A towing fork swings on an aluminium plate, and we need the bearing between them. Two of these share the plate's bore, one entered from each face.

Datum is the plate's face. The plate is 20 mm thick, with a 30 mm bore. The pin is stainless, 24.94 mm across. The fork is stainless too; its cheeks are 26.4 mm apart and reach 28 mm from the pin's axis.

The cable pulls with 5 kN. It can lead 25° aside, which puts 2.1 kN sideways on the fork, 95 mm from the pin's axis. The swing is slow, through 90°. There is no grease, only sea water, and stainless must not touch the aluminium. Twelve a year.

Side pull, more than the straight pull, sizes this bearing. It tilts the fork with 2.1 kN × 95 mm = 200 N m, which a plain sleeve would take on its edges. So each bush has a flange 56 mm across, as wide as the cheeks. The tilt presses it to about 12 MPa at the rim, and the thrust adds 1 MPa.

Phenolic laminate runs in water without grease and insulates the aluminium from the stainless. It is turned and parted from rod.

The sleeve reaches 9.8 mm into the plate, so two bushes leave 0.4 mm between their ends and both flanges seat. The straight pull gives 5000/(25 × 19.6) = 10 MPa. The outside is 30.09 mm for a press fit. The bore is 25.16 mm, which leaves running clearance after pressing. Flanges 3 mm thick leave the fork 0.4 mm of side play.

The model, in CadQuery:

```python
"""Pivot bush."""

import cadquery as cq

PLATE = 20
TOW_PIN_D = 25
TOW_BUSH_D = 30
YOKE_W = 28
THRUST_T = 3
CHAMFER = 0.5

r, bore, end = TOW_BUSH_D / 2 + 0.045, TOW_PIN_D / 2 + 0.08, 0.2 - PLATE / 2

# one from each side of the plate; the flanges take the tilt and thrust of a cable that pulls 25 degrees aside, at 13 MPa
result = (
    cq.Workplane("XZ")
    .polyline(
        [
            (bore, end),
            (r - CHAMFER, end),
            (r, end + CHAMFER),
            (r, 0),
            (YOKE_W, 0),
            (YOKE_W, THRUST_T - CHAMFER),
            (YOKE_W - CHAMFER, THRUST_T),
            (bore + CHAMFER, THRUST_T),
            (bore, THRUST_T - CHAMFER),
        ]
    )
    .close()
    .revolve(360, (0, 0, 0), (0, 1, 0))
)
```
